An M10 x 1.5 bolt holds a prosthetic foot to a wooden block, and it will be undone at later visits. The wood can't take that thread, so the block needs a lasting one.

Datum: the top of a steel plate that lies in the wood and spreads the load. The plate is 4.76 mm thick, 42 x 30 mm, with a 16.5 mm hole. Under it the wood has an M16 x 2 hole, which ends 41.8 mm below the datum. The bolt comes up from below, pulls down with 10 kN, and ends 16.5 mm below the datum. The part is screwed in from above, through a pocket of 43 x 31 mm that is then filled with liquid epoxy. No resin may reach the bolt, and the part must not turn when the bolt is undone. Allow for damp. 60 a year.

The part is a headed sleeve: the head bears on the plate, and the shank is screwed and glued into the tapped wood, where it ends 6.8 mm above the hole's end. It is turned from free-cutting steel, as it carries two threads, and zinc plated against damp.

The 30 mm head spans the plate's short side. Inside its chamfered edge it presses the plate with 10,000 / 447 = 22 MPa, which steel takes easily. The shank is 35 mm long, so the bolt engages 18.5 mm, almost twice its diameter. The M10 thread is blind: tapped 25 mm and drilled 28, with solid steel above, so resin can't run down through the sleeve. It could still creep round the plate and down the outer thread, so the sleeve goes in with glue on that thread's upper turns, before the resin is poured.

Under the head a relief of 13 mm diameter and 4 mm width gives the outer thread room to run out. It lies within the plate's thickness. An 8 x 4 mm slot across the head drives the sleeve in. The resin then fills the slot and keys the sleeve against turning. A chamfer leads the outer thread into the wood, and another leads in the bolt.

The model, in FreeCAD:

```python
"""Threaded sleeve."""

import math
import FreeCAD as App
import Part
from FreeCAD import Vector

bolt_d = 10
bolt_pitch = 1.5
sleeve_d = 16
sleeve_l = 35
sleeve_head_d, sleeve_head_h, sleeve_slot_w, sleeve_slot_h = 30, 9, 8, 4  # the slot drives the sleeve in, and then keys it in the resin
sleeve_relief_d, sleeve_relief_w, sleeve_chamfer, sleeve_edge = 13, 4, 1.5, 0.5
sleeve_tap_l, sleeve_drill_l = 25, 28  # the thread is blind, so that no resin reaches the bolt


def blind_thread(d, pitch, tap_l, drill_l):
    """The room of a tapped hole that rises from z = 0 and ends in its drill's point."""
    core = (d - pitch) / 2
    tap = Part.makeCylinder(d / 2, tap_l)
    drill = Part.makeCylinder(core, drill_l)
    point = Part.makeCone(core, 0, core / math.tan(math.radians(59)), Vector(0, 0, drill_l))
    return tap.multiFuse([drill, point]).removeSplitter()


shank = Part.makeCylinder(sleeve_d / 2, sleeve_l - sleeve_relief_w, Vector(0, 0, -sleeve_l))
shank = shank.makeChamfer(sleeve_chamfer, [e for e in shank.Edges if e.BoundBox.ZMax < -sleeve_l + 0.01])
relief = Part.makeCylinder(sleeve_relief_d / 2, sleeve_relief_w, Vector(0, 0, -sleeve_relief_w))
head = Part.makeCylinder(sleeve_head_d / 2, sleeve_head_h)
head = head.makeChamfer(sleeve_edge, [e for e in head.Edges if isinstance(e.Curve, Part.Circle)])
sleeve = shank.multiFuse([relief, head]).removeSplitter()

thread = blind_thread(bolt_d, bolt_pitch, sleeve_tap_l, sleeve_drill_l)
sleeve = sleeve.cut(thread.translated(Vector(0, 0, -sleeve_l)))
sleeve = sleeve.cut(Part.makeCone(bolt_d / 2 + sleeve_edge, bolt_d / 2, sleeve_edge, Vector(0, 0, -sleeve_l)))

# the slot's tool runs 1 mm past the head at each end
slot = Part.makeBox(sleeve_head_d + 2, sleeve_slot_w, sleeve_slot_h,
                    Vector(-sleeve_head_d / 2 - 1, -sleeve_slot_w / 2, sleeve_head_h - sleeve_slot_h))
sleeve = sleeve.cut(slot)

result = sleeve.removeSplitter()
Part.show(result)
```
